Each of two small motors in a robot's forearm hangs on a plate that also sets its belt's tension. Datum: the motor's axis at nominal belt length, x along the belt.

- Motor: 40 square, 0.63 kg, pilot ⌀30 × 2.5, two 4.5 mm holes on ⌀46 along one diagonal, flange 5 thick. Its body hangs through a window behind the plate.
- Forearm: a flat ledge with M4 threads at x = ±11, y = ±34.
- Room on the ledge: 80 across in y, and 23 to either side in x, adjustment included.
- Room for the motor's body behind the plate: 21.7 to either side in x, adjustment included. Beyond that it can meet the window's end or the other motor.
- The pulley's hub starts 9 from the motor's flange.
- Adjustment: at least 1.5 either way along x.
- Belt pull: 79 N at peak torque, reversing.
- Two per robot, so 600 a year.

The motor can't be screwed to the ledge itself, because it has to move along the belt. A flat plate between them does the job, laser cut from mild steel and zinc plated.

It measures 40 × 78 mm: as wide as the motor, and long enough for the screws at y = ±34. Four slots, 4.5 mm wide with their end centres 4 mm apart, would let it slide 2 mm either way, but the motor's body, 20 mm to a side, has room for only 1.7 mm. That still covers the 1.5 mm asked. At the end of that travel the plate reaches 21.7 mm from the datum, inside the 23 mm allowed.

The motor hangs behind the plate with its pilot in a 30.2 mm hole. Its two screws come from behind, through the motor's flange, into threads in the plate, so no nuts are needed. At 4 mm the plate gives M4 one diameter of thread, takes the whole pilot and leaves 5 mm to the pulley's hub.

The model, in FreeCAD:

```python
"""Motor plate."""

import math
import FreeCAD as App
import Part
from FreeCAD import Vector

CLEAR = {3: 3.4, 4: 4.5, 5: 5.5, 6: 6.6, 8: 9, 10: 11, 16: 18}


def circle(d, count, start=0):
    return [(d / 2 * math.cos(a), d / 2 * math.sin(a)) for k in range(count) for a in [math.radians(start + 360 * k / count)]]


def grid(xs, ys):
    return [(x, y) for x in xs for y in ys]


SERVO40 = dict(pilot_d=30, pcd=46, screw=4)
MOTOR_PLATE = dict(w=40, h=78, t=4, spots=grid((-11, 11), (-34, 34)), travel=4)


def slot(x, y, travel, d, thickness):
    """A slot along x, with its centre at (x, y)."""
    a, r = travel / 2, d / 2
    p1, p2 = Vector(x - a, y - r, 0), Vector(x + a, y - r, 0)
    p3, p4 = Vector(x + a, y + r, 0), Vector(x - a, y + r, 0)
    wire = Part.Wire([
        Part.LineSegment(p1, p2).toShape(),
        Part.Arc(p2, Vector(x + a + r, y, 0), p3).toShape(),
        Part.LineSegment(p3, p4).toShape(),
        Part.Arc(p4, Vector(x - a - r, y, 0), p1).toShape(),
    ])
    return Part.Face(wire).extrude(Vector(0, 0, thickness))


MOTOR_PILOT_D = SERVO40["pilot_d"] + 0.2

w, h, t = MOTOR_PLATE["w"], MOTOR_PLATE["h"], MOTOR_PLATE["t"]

plate = Part.makeBox(w, h, t, Vector(-w / 2, -h / 2, 0))
plate = plate.makeFillet(4, [e for e in plate.Edges if e.BoundBox.ZLength > t / 2])

cuts = [slot(x, y, MOTOR_PLATE["travel"], CLEAR[4], t) for x, y in MOTOR_PLATE["spots"]]
cuts.append(Part.makeCylinder(MOTOR_PILOT_D / 2, t))
for x, y in circle(SERVO40["pcd"], 2, -45):
    cuts.append(Part.makeCylinder(SERVO40["screw"] / 2, t, Vector(x, y, 0)))

result = plate.cut(cuts)
Part.show(result)
```
